- Holds a small servo motor on top of a rotating tube. The motor drives a shaft inside it.
- Datum: the tube's top end. The tube is 32 mm outside and 26 mm inside.
- Motor: 40 mm square flange, 30 mm pilot, four M4 screws on a 46 mm circle, shaft 22 mm long pointing down. The shaft's tip must lie 14 mm below the datum.
- A clamp coupling inside the tube has its upper screw 6.5 mm below the datum and 6.5 mm off the axis. A 5 mm hole in the tube leads to it, and a key must still get there.
- Fixed parts lie 26 mm below the datum and 50 mm from the axis, while the tube turns ±180°.
- Load: a 0.4 kg motor and under 1 N m.
- 20 a year; damp air.

With a 22 mm shaft and its tip at 14 below, the motor's face belongs 8 mm above the tube's end. The mount is therefore a 30 mm disc: a 32 mm socket, 22 deep, for the tube, and 8 mm above it for the motor.

The motor's pilot bore, 30.1 mm, runs on through. Where it meets the socket it leaves a narrow ledge that stops the tube, so the height needs no measuring.

The loads are tiny, and a 2 mm slit with one M5 clamp screw holds well enough without marking the tube. The slit runs the full height, so the clamp is tightened before the motor goes on.

A 5 mm hole from the side lines up with the one in the tube for the coupling's key. At 84 mm diameter, the disc turns 8 mm clear of the fixed parts.

6061 is milled and bored in three set-ups, from below, from above and from the side, then anodised.

CAD program (CadQuery, mm):

```python
"""Motor mount. z = 0 is its underside, 22 below the tube's top end; the motor stands on its top, at z = 30."""

import cadquery as cq

PITCH = {4: 0.7, 5: 0.8}
CLEAR = {5: 5.5}
COUNTERBORE = {5: 9.5}
LEAD_IN = 0.5
SERVO_PILOT, SERVO_PCD, SERVO_M, SERVO_SHAFT = 30, 46, 4, 22
MOUNT_Z = 1600
MOUNT_D, MOUNT_H, SOCKET, SCREW_X, SEAT = 84, 30, 22, 28, 12
SLIT = 2
TUBE_D = 32
TILT_COUPLING = (18, 24)
TILT_SHAFT_TOP = MOUNT_Z + MOUNT_H - SERVO_SHAFT - 1
# for the key of the coupling's upper screw
KEY_HOLE_D, KEY_HOLE_X, KEY_HOLE_Z = 5, 6.5, TILT_SHAFT_TOP + 0.5 + TILT_COUPLING[1] / 3


def across(x, y, z):
    """A workplane that faces -y; negative depths run along +y."""
    return cq.Workplane("XZ", origin=(x, y, z))


# A slit ring that one M5 screw draws onto the search tube
mount = (
    cq.Workplane("XY")
    .circle(MOUNT_D / 2)
    .extrude(MOUNT_H)
    .cut(cq.Workplane("XY").circle(TUBE_D / 2).extrude(SOCKET))
    .faces("<Z")
    .edges(cq.selectors.RadiusNthSelector(0))
    .chamfer(LEAD_IN)
    .cut(cq.Workplane("XY").box(MOUNT_D / 2, SLIT, MOUNT_H, centered=(False, True, False)))
)

# A blind thread's core hole goes three pitches deeper.
mount = (
    mount.copyWorkplane(across(SCREW_X, -MOUNT_D / 2, SOCKET / 2))
    .circle(COUNTERBORE[5] / 2)
    .cutBlind(-(MOUNT_D / 2 - SEAT))
    .copyWorkplane(across(SCREW_X, -SEAT, SOCKET / 2))
    .circle(CLEAR[5] / 2)
    .cutBlind(-SEAT)
    .copyWorkplane(across(SCREW_X, SLIT / 2, SOCKET / 2))
    .circle(5 / 2)
    .cutBlind(-14)
    .copyWorkplane(across(SCREW_X, SLIT / 2, SOCKET / 2))
    .circle((5 - PITCH[5]) / 2)
    .cutBlind(-(14 + 3 * PITCH[5]))
)

mount = mount.cut(cq.Workplane("XY").circle((SERVO_PILOT + 0.1) / 2).extrude(MOUNT_H))
mount = (
    mount.copyWorkplane(across(KEY_HOLE_X, -MOUNT_D / 2, KEY_HOLE_Z - MOUNT_Z))
    .circle(KEY_HOLE_D / 2)
    .cutBlind(-(MOUNT_D / 2 - 12))
)

# Four holes at the corners of a flange.
square = SERVO_PCD / 2**0.5
for d, depth in ((SERVO_M, 9), (SERVO_M - PITCH[SERVO_M], 9 + 3 * PITCH[SERVO_M])):
    mount = (
        mount.copyWorkplane(cq.Workplane("XY", origin=(0, 0, MOUNT_H)))
        .rect(square, square, forConstruction=True)
        .vertices()
        .circle(d / 2)
        .cutBlind(-depth)
    )

result = mount
```
